Five a year are needed of the upper deck of a six-legged indoor robot, which ties six hip servos together and carries its equipment. From the deck's centre, with y to the rear, the servo axes stand at (±101, 0), heading straight out, and at (±60, ±120), heading 45° outward. Each 24 mm wide case rises through the deck from 33 mm behind its axis to 12 mm ahead; its flanges bear from below, with M2.5 nuts at 6, -11 and -28 mm along the heading and ±15 mm across. A leg pushes or pulls each mounting by 130 N in the deck's plane. The deck also takes a computer on M4 screws (±37.5, 5 and 80), a camera on M3 (±32, -19), circuit-board posts with 4.2 mm shanks (±23.5, 12 and 66), 8 x 6 mm tenons (±13.5, ±95), and a 17 mm wide converter underneath, tied at (39, 54).

The load lies in the plane, so flat sheet is enough: 2 mm 6061-T6, laser cut, with brushed edges and anodised. Each hip sits in an open notch 24.6 mm wide, 0.3 mm clear of the case on each side. The lobe round it is 42 mm wide, which leaves two prongs of 8.7 mm. At a 2.7 mm screw hole 6 mm of each remains, so 130 N on 2 x 6 x 2 mm² gives 5.4 MPa.

The lobes end 14 mm past the servo axes, and between the legs the deck narrows to 90 mm. Tenon slots are 0.4 mm larger than the tenons each way. The board posts' holes have the size of their shanks, for clinching. Two slots, one on each side of the converter, pass its cable tie. Windows of 48 x 26 and 36 x 82 mm, under camera and computer, take out about 22 g.

CAD program (FreeCAD, mm):

```python
"""Top plate."""

import math
import FreeCAD as App
import Part
from FreeCAD import Vector

CORNER_X, CORNER_Y, MIDDLE_X = 60, 120, 101
LEGS = {
    "left front": (CORNER_X, -CORNER_Y, -45, -21, -3),
    "left middle": (MIDDLE_X, 0, 0, 1, 0),
    "left rear": (CORNER_X, CORNER_Y, 45, 23, 5),
    "right front": (-CORNER_X, -CORNER_Y, 225, 201, 0),
    "right middle": (-MIDDLE_X, 0, 180, 179, 5),
    "right rear": (-CORNER_X, CORNER_Y, 135, 156, 5),
}
CLEAR = {2: 2.2, 2.5: 2.7, 3: 3.2, 4: 4.5}
SERVO_TAIL = -33
SERVO_W = 24
FLANGE_PITCH = 17
SIDE_HOLE_X = 6
SIDE_HOLE_Y = 15
SIDE_HOLES = [(SIDE_HOLE_X - k * FLANGE_PITCH, s * SIDE_HOLE_Y) for k in range(3) for s in (1, -1)]
PLATE_T, WAIST, LOBE, LOBE_TIP, NOTCH_PLAY = 2, 45, 21, 14, 0.3
NOSE_R, SHOULDER_R, WAIST_R, LOBE_R, PRONG_R = 42, 40, 30, 10, 1.5
PANEL_Y = 95
PANEL_T = 6
TENON_X, TENON_W, TENON_PLAY = 13.5, 8, 0.4
DECK_WINDOWS = [(0, -25, 48, 26), (0, 42, 36, 82)]  # under camera and computer: x, y, width, length
TIE_SLOT = (5, 2.2)
PC_Y = 42.5
VESA = 75
PC_HOLES = [(sx * VESA / 2, PC_Y + sy * VESA / 2) for sx in (1, -1) for sy in (1, -1)]
CAMERA_SCREW_X = 32
CAMERA_SCREW_Y = -19
CAMERA_HOLES = [(s * CAMERA_SCREW_X, CAMERA_SCREW_Y) for s in (1, -1)]
HUB_FRONT = 8
HUB_REAR = 70
HUB_HOLES = [(s * 23.5, y) for s in (1, -1) for y in (HUB_FRONT + 4, HUB_REAR - 4)]
HUB_POST_D = 4.2
CONVERTER_Y = 54
CONVERTER = (43, 17, 9)
BAND_X = 39
BAND_W = 4.8


def both_sides(half):
    """A closed outline from its half at positive x."""
    return half + [(-x, *rest) for x, *rest in reversed(half) if x]


def outline(points):
    """A polygon with rounded corners; the third number on a point is that corner's own radius."""
    corners = [Vector(x, y, 0) for x, y, _ in points]
    arcs = []
    for i, corner in enumerate(corners):
        r = points[i][2]
        back = (corners[i - 1] - corner).normalize()
        ahead = (corners[(i + 1) % len(corners)] - corner).normalize()
        half = back.getAngle(ahead) / 2
        inward = (back + ahead).normalize()
        arcs.append((corner + back * (r / math.tan(half)),
                     corner + inward * (r / math.sin(half) - r),
                     corner + ahead * (r / math.tan(half))))
    edges = []
    for i, arc in enumerate(arcs):
        edges.append(Part.LineSegment(arcs[i - 1][2], arc[0]).toShape())
        edges.append(Part.Arc(*arc).toShape())
    return Part.Face(Part.Wire(edges))


def slot(x, y, pitch, width):
    """A slot along x, with the given distance between the centres of its ends."""
    a, r = pitch / 2, width / 2
    edges = [
        Part.LineSegment(Vector(x - a, y - r, 0), Vector(x + a, y - r, 0)),
        Part.Arc(Vector(x + a, y - r, 0), Vector(x + a + r, y, 0), Vector(x + a, y + r, 0)),
        Part.LineSegment(Vector(x + a, y + r, 0), Vector(x - a, y + r, 0)),
        Part.Arc(Vector(x - a, y + r, 0), Vector(x - a - r, y, 0), Vector(x - a, y - r, 0)),
    ]
    return Part.Face(Part.Wire([e.toShape() for e in edges]))


def hole(x, y, d):
    return Part.makeCylinder(d / 2, PLATE_T, Vector(x, y, 0))


def hip_placement(leg):
    x, y, heading = LEGS[leg][:3]
    return App.Placement(Vector(x, y, 0), App.Rotation(Vector(0, 0, 1), heading))


def body():
    """The deck's waisted plate, with the hip notches and the screw holes for hips and computer."""
    def lobe(leg):
        tips = [hip_placement(leg).multVec(Vector(LOBE_TIP, s * LOBE, 0)) for s in (-1, 1)]
        return [(p.x, p.y, LOBE_R) for p in tips]

    nose_y = CORNER_Y - CORNER_X + LOBE * math.sqrt(2)
    shoulder_y = CORNER_Y - CORNER_X - LOBE * math.sqrt(2) + WAIST
    left = [(0, -nose_y, NOSE_R), *lobe("left front"), (WAIST, -shoulder_y, SHOULDER_R), (WAIST, -LOBE, WAIST_R), *lobe("left middle"),
            (WAIST, LOBE, WAIST_R), (WAIST, shoulder_y, SHOULDER_R), *lobe("left rear"), (0, nose_y, NOSE_R)]
    side, tail = SERVO_W / 2 + NOTCH_PLAY, SERVO_TAIL - NOTCH_PLAY
    hips = [hip_placement(leg) for leg in LEGS]
    plate = outline(both_sides(left)).extrude(Vector(0, 0, PLATE_T))

    notch = Part.makeBox(-2 * tail, 2 * side, PLATE_T, Vector(tail, -side, 0))
    notch = notch.multiFuse([hole(tail, s * side, 3) for s in (1, -1)]).removeSplitter()
    plate = plate.cut([notch.transformed(hip.toMatrix()) for hip in hips]).removeSplitter()

    prongs = [hip.multVec(Vector(LOBE_TIP, s * side, PLATE_T / 2)) for hip in hips for s in (1, -1)]
    plate = plate.makeFillet(PRONG_R, [
        e for e in plate.Edges
        if e.BoundBox.ZLength > PLATE_T / 2 and any(e.CenterOfMass.distanceToPoint(p) < 0.5 for p in prongs)
    ])

    holes = [hole(x, y, CLEAR[2.5]).transformed(hip.toMatrix()) for hip in hips for x, y in SIDE_HOLES]
    holes += [hole(x, y, CLEAR[4]) for x, y in PC_HOLES]
    return plate.cut(holes)


cuts = []
tenon_w, tenon_l = TENON_W + TENON_PLAY, PANEL_T + TENON_PLAY
for sx in (1, -1):
    for sy in (1, -1):
        corner = Vector(sx * TENON_X - tenon_w / 2, sy * PANEL_Y - tenon_l / 2, 0)
        cuts.append(Part.makeBox(tenon_w, tenon_l, PLATE_T, corner))
cuts += [hole(x, y, CLEAR[3]) for x, y in CAMERA_HOLES]
cuts += [hole(x, y, HUB_POST_D) for x, y in HUB_HOLES]
for s in (1, -1):
    y = CONVERTER_Y + s * (CONVERTER[1] + TIE_SLOT[1]) / 2
    cuts.append(slot(BAND_X, y, BAND_W, TIE_SLOT[1]).extrude(Vector(0, 0, PLATE_T)))
for x, y, width, length in DECK_WINDOWS:
    window = outline([(x + sx * width / 2, y + sy * length / 2, 6) for sx, sy in ((-1, -1), (1, -1), (1, 1), (-1, 1))])
    cuts.append(window.extrude(Vector(0, 0, PLATE_T)))

result = body().cut(cuts).removeSplitter()
Part.show(result)
```
